Two upright sides, 4,000 a year, form the body and open cab of a toy locomotive and carry its turning 2 mm driving axle. Taking x forward from that axle and z from the ground, the axle is at z 17.5 and a fixed 2 mm gear shaft at x 11.4, z 22.8. A 21 mm gear turns on the axle just inside and needs shielding from the ground.

Each side fills a 3 mm space and meets neighbours 3 mm thick: floor tab 18 long at x 41, z 21.5 to 24.5; rear plate at x -12.5 and front plate from x 78, both joined over 6 mm at z 24.5 and 36.5; bulkhead tab 3 high at x 22.5, z 30.5; bonnet fingers 12 long at x 43 and 63.5, top at z 50.5; roof slot 20 long at x 10, underside z 74.5. Two 1 mm leads enter at x 11, z 43.5. A steering tube passes below at x 51, its top at z 14.5; the plate above it stops against the inner face at x 65, z 18.5 to 21.5. A hand may press 50 N on the roof above one side.

Every neighbour meets this piece in one plane, so it is a flat outline, laser-cut from 3 mm plywood with the face grain along the cab's posts. Slots are 0.08 mm under their tabs and grip without glue. The axle's hole is 2.25 mm, for free running, and the gear shaft's is 2.1 mm. One jig drills both, because their distance sets the gear mesh.

The lower edge lies at z 15.5, 1 mm above the steering tube and low enough to stop the steering plate. Round the axle, a lobe of 11 mm radius reaches 0.5 mm beyond the gear, so the wood touches an obstacle first.

The window leaves posts 6.5 and 5.5 mm wide. Even if the narrower one took all 50 N, it would see 50 / (5.5 × 3) = 3 MPa. A 3 mm radius notch in the sill lets the leads in. Tabs at the nose and on top enter the front plate and roof, with 0.4 mm chamfers to guide them.

The model, in build123d:

```python
"""Loco side, drawn lying flat: x is the brief's, y is its height z from the ground, and the thickness runs along z."""

import math
from build123d import *

T = 3  # sheet; the slots are cut to each batch's measured thickness
GRIP = 0.08  # a slot is this much under its tab
LEAD_IN = 0.4  # chamfer on tabs
TAB = 12
SHORT_TAB = 6
RUNNING_HOLE = 2.25
SLIP_HOLE = 2.1  # drilled, for the outer end of the lay shaft, which is the fixed gear shaft
DRIVER_D = 35
DRIVER_Z = DRIVER_D / 2
TAIL_X = -16.5
NOSE_X = 78
SKIRT_Z = 15.5
SILL_Z = 45.5
BONNET_Z = 50.5
ROOF_Z = 77.5
CAB_X = (-11, 31)
WINDOW_X = (-4.5, 25.5)
WINDOW_TOP = 70
WINDOW_R = (5, 16)  # rear and front upper corners
NOTCH_X = 11  # takes the leads over the sill
NOTCH_R = 3
DECK_Z = 21.5  # underside of the floor
DECK_TAB = (41, 18)  # middle and length
SKID_R = 11  # each side's lobe round the driving axle reaches below the gear
END_TABS_Z = (24.5, 36.5)
BONNET_TABS_X = (43, 63.5)
ROOF_TAB = 20
CAB_MID = sum(CAB_X) / 2
BULKHEAD_X = 22.5
BULKHEAD_TAB_Z = 30.5
MODULE = 0.5
PINION_TEETH = 10
GEAR_TEETH = 40
MESH_PLAY = 0.1  # the driving axle rides this far toward the lay shaft in its holes
CENTRES = MODULE * (PINION_TEETH + GEAR_TEETH) / 2 + MESH_PLAY
LAY_ANGLE = 25  # from the driving axle to the lay shaft, above straight ahead
LAY_X = CENTRES * math.cos(math.radians(LAY_ANGLE))
LAY_Z = DRIVER_Z + CENTRES * math.sin(math.radians(LAY_ANGLE))


def span(x0, x1, y0, y1):
    """A rectangle between its edges."""
    return Pos((x0 + x1) / 2, (y0 + y1) / 2) * Rectangle(x1 - x0, y1 - y0, mode=Mode.PRIVATE)


def tenon(width, height):
    """A tab's rectangle, its corners chamfered to lead it in."""
    with BuildSketch(mode=Mode.PRIVATE) as tab:
        Rectangle(width, height)
        chamfer(tab.vertices(), LEAD_IN)
    return tab.sketch


def corners(sketch, *places):
    """The sketch's corners at these places."""
    return [sketch.vertices().sort_by_distance((x, y, 0))[0] for x, y in places]


with BuildPart() as side:
    with BuildSketch():
        Polygon((TAIL_X, SKIRT_Z), (NOSE_X, SKIRT_Z), (NOSE_X, BONNET_Z), (CAB_X[1], BONNET_Z), (CAB_X[1], ROOF_Z - T),
                (CAB_X[0], ROOF_Z - T), (CAB_X[0], SILL_Z), (TAIL_X, SILL_Z), align=None)
        with Locations(*[(NOSE_X, z) for z in END_TABS_Z]):
            add(tenon(2 * T, SHORT_TAB))
        with Locations((0, DRIVER_Z)):
            Circle(SKID_R)
            Circle(RUNNING_HOLE / 2, mode=Mode.SUBTRACT)
        with Locations((LAY_X, LAY_Z)):
            Circle(SLIP_HOLE / 2, mode=Mode.SUBTRACT)  # seat of the lay shaft, used on the left only; the driving wheel covers it
        with Locations(*[(x, BONNET_Z - T / 2) for x in BONNET_TABS_X]):
            Rectangle(TAB - GRIP, T, mode=Mode.SUBTRACT)
        with Locations((CAB_MID, ROOF_Z - T)):
            add(tenon(ROOF_TAB, 2 * T))
        with Locations((DECK_TAB[0], DECK_Z + T / 2)):
            Rectangle(DECK_TAB[1] - GRIP, T - GRIP, mode=Mode.SUBTRACT)
        with Locations(*[(CAB_X[0] - T / 2, z) for z in END_TABS_Z]):
            Rectangle(T - GRIP, SHORT_TAB - GRIP, mode=Mode.SUBTRACT)
        with Locations((BULKHEAD_X, BULKHEAD_TAB_Z)):
            Rectangle(T - GRIP, T - GRIP, mode=Mode.SUBTRACT)
    extrude(amount=T)
    with BuildSketch() as window:
        add(span(*WINDOW_X, SILL_Z, WINDOW_TOP))
        for x, radius in zip(WINDOW_X, WINDOW_R):
            fillet(corners(window, (x, WINDOW_TOP)), radius)
        with Locations((NOTCH_X, SILL_Z)):
            Circle(NOTCH_R)
    extrude(amount=T, mode=Mode.SUBTRACT)

result = side.part
```
